Design the handle for the lid of a feed hopper that farm workers open with wet or gloved fingers. The lid is a 3 mm aluminium sheet with a 4.5 mm hole for it, 9 mm outside the hopper's wall, so there is little room for anything wide underneath. It is pulled or pushed with up to 30 N in any direction. It stands in rain, sun and brackish spray on a moored raft, and ten are needed a year.

Fingers need something to hook under, so the knob has a narrow waist below a wide crown. The crown is 28 mm across and the whole knob 22 mm high. The 8 mm waist runs straight for 8 mm, and the crown's underside slopes outward above it. The top is a shallow dome, which sheds water.

It is turned from 6061-T6 bar. Foot, waist and thread are made first, and the crown in a second set-up. A blind M4 thread, 7 mm deep, takes a screw from under the lid, so no hole opens to the rain. The 14 mm foot spreads the load on the sheet.

The waist is weakest where the thread runs inside it. A sideways 30 N at the crown, 13 mm above, gives 0.39 N m and about 8 MPa.

CAD program (FreeCAD, mm):

```python
"""Knob."""

import math

import FreeCAD as App
import Part
from FreeCAD import Vector

KNOB_D = 28
KNOB_H = 22
KNOB_FOOT = 14
KNOB_STEM = 8
Z = Vector(0, 0, 1)


def bore(shape, at, way, d, depth):
    """A hole from at along way."""
    return shape.cut(Part.makeCylinder(d / 2, depth, at, way))


KNOB_OUTLINE = [(KNOB_FOOT / 2, 0), (KNOB_FOOT / 2, 2), (KNOB_STEM / 2, 5), (KNOB_STEM / 2, 13), (KNOB_D / 2, 17), (KNOB_D / 2, 19)]
KNOB_CROWN, KNOB_TAP = 34, 7

points = [Vector(x, 0, z) for x, z in [(0, KNOB_H), (0, 0)] + KNOB_OUTLINE]
top, rim = points[0], points[-1]

# The crown bulges up and outwards from the chord between rim and top
chord = top - rim
sagitta = KNOB_CROWN - math.sqrt(KNOB_CROWN**2 - (chord.Length / 2) ** 2)
outward = Vector(chord.z, 0, -chord.x).normalize()
crown = Part.Arc(rim, (rim + top) * 0.5 + outward * sagitta, top).toShape()

profile = Part.Face(Part.Wire(Part.makePolygon(points).Edges + [crown]))
knob = profile.revolve(Vector(0, 0, 0), Z, 360)
knob = bore(knob, Vector(0, 0, 0), Z, 4, KNOB_TAP)
knob = bore(knob, Vector(0, 0, 0), Z, 3.3, KNOB_TAP + 3)

result = knob
Part.show(result)
```
